- Outer skin and air mouth of one rotor duct on a drone.
- Datum: rotor axis, z = 0 at the duct's lower edge, 0° pointing away from the craft's centre.
- Neighbouring duct axes are 175 mm away, so nothing may pass radius 87.5.
- Inside: a 101 mm rotor, blade tops at z 40. A liner with a ring on it ends at z 53.5; 2 mm screws come up through it at radius 62, at 0°, 125° and 235°. Its floor has radius 85.9.
- On top, at z 60: a deck with 2 mm screws at radius 70 (147.5°, 180°, 212.5°) and 2 mm pegs at radius 58 (155°, 205°).
- A suction tube of 17 mm bore stands on the axis from z 60 and must open into the duct above the hub.
- Wires pass toward the craft's centre, within 38° of 180°. The battery's well and the circuit boards reach in through the same gap, as far as radius 65, and the rotor draws their cooling air through it.
- Up to 4.1 N of lift goes from liner to deck.
- 40,000 a year; every gram costs flight time.

Mass rules this part. It is moulded in PP with a 0.75 mm wall: the skirt, about 33,000 mm² less the gap toward the centre, weighs some 18 g. A 1 mm wall would add a third.

The thin skin gets its shape from a 2.5 mm chamfered rim and a 6.5 mm deep lip round the 104 mm mouth. Four spokes, 5.5 mm wide and hollow from below with 1.2 mm walls, carry a collar on the axis. The collar is 16.6 mm across and 10 mm high, so the tube slips over it with 0.2 mm a side at its foot. Its bore is 12.5 mm.

Three bosses take the liner's screws, and their uneven angles let the shell fit one way only. Three more take the deck's screws. One peg gets a round hole and the other a slot along the line between them.

Skirt and rim are left open toward the centre for the wires, the boards, the battery's well and the cooling air. Everything is open downward, so a two-plate mould forms it.

The part in FreeCAD (millimetres):

```python
"""Duct shell."""

import math
import FreeCAD as App
import Part
from FreeCAD import Vector

DUCT_H = 60
DRAFT = 0.6  # degrees, on moulded walls
SCREW_L = 8
PILOT_D = 1.6
BOSS_D = 4.2
DUCT_R, DUCT_WALL, RIM = 87.4, 0.75, 2.5
OPENING_R, LIP_Z = 52, 53.5
SPOKE_W, SPOKE_WALL = 5.5, 1.2
COLLAR_D, COLLAR_BORE, COLLAR_H, COLLAR_LEAD_IN = 16.6, 12.5, 10, 0.8
DECK_SCREW_R, DECK_SCREW_ANGLES = 70, (147.5, 180, 212.5)
PEG_R = 58
PEG_ANGLES = (155, 205)
PEG_D = 2
BAY_ANGLE, BAY_R = 38, 76  # half the gap that opens into the centre bay, and where the top ends there
TOWER_R, TOWER_ANGLES = 62, (0, 125, 235)  # uneven, so that the shell fits one way only
X, Y, Z = Vector(1, 0, 0), Vector(0, 1, 0), Vector(0, 0, 1)
ORIGIN = Vector(0, 0, 0)


def lean(height, degrees=DRAFT):
    """How far a drafted wall leans over that height."""
    return height * math.tan(math.radians(degrees))


def polar(radius, degrees):
    return Vector(radius * math.cos(math.radians(degrees)), radius * math.sin(math.radians(degrees)), 0)


def outline(points, along=X):
    """An upright face, its points given as (distance along that axis, z)."""
    corners = [along * p + Z * z for p, z in points]
    return Part.Face(Part.makePolygon(corners + corners[:1]))


def boss(d, root, tip, place=ORIGIN):
    """A drafted round boss or core along z, d across at its tip."""
    radii = (d / 2 + lean(abs(tip - root)), d / 2)
    return Part.makeCone(*(radii if tip > root else radii[::-1]), abs(tip - root), place + Z * min(root, tip))


def rod(d, z0, z1, place=ORIGIN):
    return Part.makeCylinder(d / 2, z1 - z0, place + Z * z0)


TOWER_PLACES = [polar(TOWER_R, a) for a in TOWER_ANGLES]
BAY_HALF = polar(DUCT_R, BAY_ANGLE).y


def bay_gap():
    """What is left out of the shell toward the centre bay."""
    top = BAY_HALF - lean(DUCT_H + 2, 4)
    gap = outline([(-BAY_HALF, -1), (BAY_HALF, -1), (top, DUCT_H + 1), (-top, DUCT_H + 1)], Y).extrude(X * -(DUCT_R + 9))
    return gap.cut(rod(2 * BAY_R, -1, DUCT_H + 1))


w, shoulder = DUCT_WALL, DUCT_H - RIM
r, mitre, lip = DUCT_R - lean(shoulder), w * math.tan(math.radians(22.5)), lean(DUCT_H - LIP_Z)
shell = outline([(DUCT_R, 0), (r, shoulder), (r - RIM, DUCT_H), (OPENING_R, DUCT_H), (OPENING_R - lip, LIP_Z),
                 (OPENING_R + 1, LIP_Z), (OPENING_R + 1 + lip, DUCT_H - w), (r - RIM - mitre, DUCT_H - w),
                 (r - w, shoulder - mitre), (DUCT_R - w, 0)]).revolve(ORIGIN, Z, 360)
# Under the deck, skirt and rim are open toward the centre bay
shell = shell.cut(bay_gap())

# Four spokes, hollow from below, carry the collar
top, foot, inner = SPOKE_W / 2, SPOKE_W / 2 + lip, SPOKE_W / 2 - SPOKE_WALL
channel = [(-foot, LIP_Z), (-top, DUCT_H), (top, DUCT_H), (foot, LIP_Z), (inner + lip, LIP_Z),
           (inner, DUCT_H - SPOKE_WALL), (-inner, DUCT_H - SPOKE_WALL), (-inner - lip, LIP_Z)]
reach = OPENING_R + 0.5
for along, across in ((X, Y), (Y, X)):
    spokes = outline(channel, along).translated(across * -reach).extrude(across * (2 * reach))
    shell = shell.fuse(spokes).removeSplitter()
crown, tip = DUCT_H + COLLAR_H, COLLAR_D / 2 - lean(COLLAR_H)
collar = outline([(0, LIP_Z), (COLLAR_D / 2 + lip, LIP_Z), (tip, crown - COLLAR_LEAD_IN),
                  (tip - COLLAR_LEAD_IN, crown), (0, crown)]).revolve(ORIGIN, Z, 360)
shell = shell.fuse(collar).removeSplitter()
shell = shell.cut(boss(COLLAR_BORE, LIP_Z, crown))

# Bosses for the liner's screws
for place in TOWER_PLACES:
    shell = shell.fuse(boss(BOSS_D, DUCT_H - w, LIP_Z, place))
    shell = shell.cut(rod(PILOT_D, LIP_Z, DUCT_H - w, place))

# Bosses for the deck's screws
for place in [polar(DECK_SCREW_R, a) for a in DECK_SCREW_ANGLES]:
    shell = shell.fuse(boss(BOSS_D, DUCT_H - w, DUCT_H - SCREW_L, place))
    shell = shell.cut(rod(PILOT_D, DUCT_H - SCREW_L, DUCT_H, place))

# A hole and a slot for the deck's pegs
peg_r, half = PEG_D / 2 + 0.1, 0.8 / 2
hole = rod(2 * peg_r, DUCT_H - w, DUCT_H, polar(PEG_R, PEG_ANGLES[0]))
a, b = Vector(peg_r, -half, 0), Vector(peg_r, half, 0)
c, d = Vector(-peg_r, half, 0), Vector(-peg_r, -half, 0)
slot = Part.Face(Part.Wire([
    Part.LineSegment(a, b).toShape(),
    Part.Arc(b, Vector(0, half + peg_r, 0), c).toShape(),
    Part.LineSegment(c, d).toShape(),
    Part.Arc(d, Vector(0, -half - peg_r, 0), a).toShape(),
]))
slot = slot.translated(polar(PEG_R, PEG_ANGLES[1]) + Z * DUCT_H).extrude(Z * -w)
shell = shell.cut(hole).cut(slot)

result = shell.removeSplitter()
Part.show(result)
```
